Two joints of a robot arm each have a wave generator on a motor shaft. We need a piece that keeps it from creeping along the shaft in either direction. That makes 1,000 a year.

Datum: the end face of the Ø14 shaft, which has an M5 thread, 12 mm deep, in its middle. The generator's hub ends flush with this face. The hub's flange is Ø36 and 4.5 mm thick, with three Ø3.4 holes on Ø29. Behind them the generator has M3 threads, 9 mm deep.

The gear's cup around it is Ø49 inside, and 16 mm or more is free beyond the shaft's end. Thrust is about 150 N either way, and it reverses with the torque. The piece turns at up to 6,000 rpm in grease.

A flat disc does the job because hub and shaft end flush. One M5 screw clamps it to the shaft, and three M3 screws tie it to hub and generator. Pushed outward, the generator is held by the M5 screw's head. Pushed inward, it pulls the disc against the shaft's end.

The disc is Ø39, so it covers the hub's flange and stays 5 mm clear of the cup all round. It is 3 mm thick. An M5×12 screw then has 9 mm of thread in the shaft, and an M3×16 has 8.5 mm in the generator.

It is laser cut from DC01 sheet with its four holes, which needs no tooling. Tumbling takes off the burrs, which mustn't get into the gear's grease, and the disc is then blackened.

CAD program (build123d, mm):

```python
"""Wave retainer."""

import math
from build123d import *

CLEAR = {3: 3.4, 4: 4.5, 5: 5.5, 6: 6.6, 8: 9}  # ISO 273 medium clearance holes
THICK = 3


def polar(r, angle, centre=(0, 0)):
    return centre[0] + r * math.cos(math.radians(angle)), centre[1] + r * math.sin(math.radians(angle))


def circle(d, count, start=0, centre=(0, 0)):
    return [polar(d / 2, start + k * 360 / count, centre) for k in range(count)]


HUB_FLANGE = 36
HUB_POINTS = circle(29, 3, 60)
RETAINER_D = HUB_FLANGE + 3

with BuildPart() as retainer:
    with BuildSketch():
        Circle(RETAINER_D / 2)
        Circle(CLEAR[5] / 2, mode=Mode.SUBTRACT)
        with Locations(*HUB_POINTS):
            Circle(CLEAR[3] / 2, mode=Mode.SUBTRACT)
    extrude(amount=THICK)

result = retainer.part
```
